Each side beam of a gantry carries two guide rails. The first is located by a shoulder. The second is shifted into line by running the carriage along it, and then screwed down. This part is the second rail's seat.

- Rail: 20 mm wide and 2,780 mm long, axis 64 mm from the beam's centre line. It has 47 M5 screws, 60 mm apart, the middle one at the beam's mid-length.
- Its underside must lie 4.3 mm above the tube's top, level with the first rail.
- Tube: 2,800 mm long, wall 6.35 mm, flat on top to 63.5 mm from the centre line and rounded beyond.
- Stop blocks at both ends of the beam come to 51 mm from the centre line.
- A guide block presses with up to 1.9 kN.
- Up to 0.5 mm can be ground off once the part is on the beam.
- 60 are needed a year.

Since the carriage sets this rail, the seat needs no shoulder. A plain flat bar is enough, and it needs only sawing, tapping and grinding.

The bar is S235, 22.2 mm wide. It reaches from 52.8 to 75 mm from the centre line, so the 20 mm rail has about 1 mm to spare on either side, and the stop blocks clear it by 1.8 mm. The outer half bridges the tube's rounded corner, where a weld fills the gap beneath it.

The stock is 4.76 mm thick. After welding, 0.46 mm is ground off together with the first rail's seat, which brings both to one height.

At 2,790 mm it is 10 mm longer than the rail and 10 mm shorter than the tube. The 47 M5 holes run through the strip and on into the tube's wall, because 4.3 mm alone would give an M5 screw few threads.

The model, in build123d:

```python
"""X plain strip. x = 0 is the beam's centre line, y = 0 its mid-length, and z = 0 the rail's seat, 4.3 mm above the tube's top."""

from build123d import *

STRIP_H = 4.3
RAIL_PITCH = 60
RAIL_GAUGE = 128  # between the two rails' axes
X_RAIL_L = 2780
STRIP_EDGE = 75
PLAIN_STRIP_W = 22.225
X_STRIP_L = 2790


def row(pitch, count, middle=0):
    return [middle + (k - (count - 1) / 2) * pitch for k in range(count)]


def rail_holes(length, middle=0):
    return row(RAIL_PITCH, length // RAIL_PITCH + 1, middle)


RAIL_XS = row(RAIL_GAUGE, 2)
X_RAIL_ROWS = [[(x, y) for y in rail_holes(X_RAIL_L)] for x in RAIL_XS]  # master rail, second rail
X_PLAIN_HOLES = [(Plane.XY, "tap", 5, X_RAIL_ROWS[1])]


def wall_holes(groups, wall):
    for face, _, size, points in groups:
        with Locations(face):
            with Locations(*points):
                Hole(size / 2, 1.5 * wall)


length = X_STRIP_L
holes = X_PLAIN_HOLES

with BuildPart() as strip:
    with Locations((STRIP_EDGE, 0)):
        Box(PLAIN_STRIP_W, length, STRIP_H, align=(Align.MAX, Align.CENTER, Align.MAX))
    wall_holes(holes, STRIP_H)

result = strip.part
```
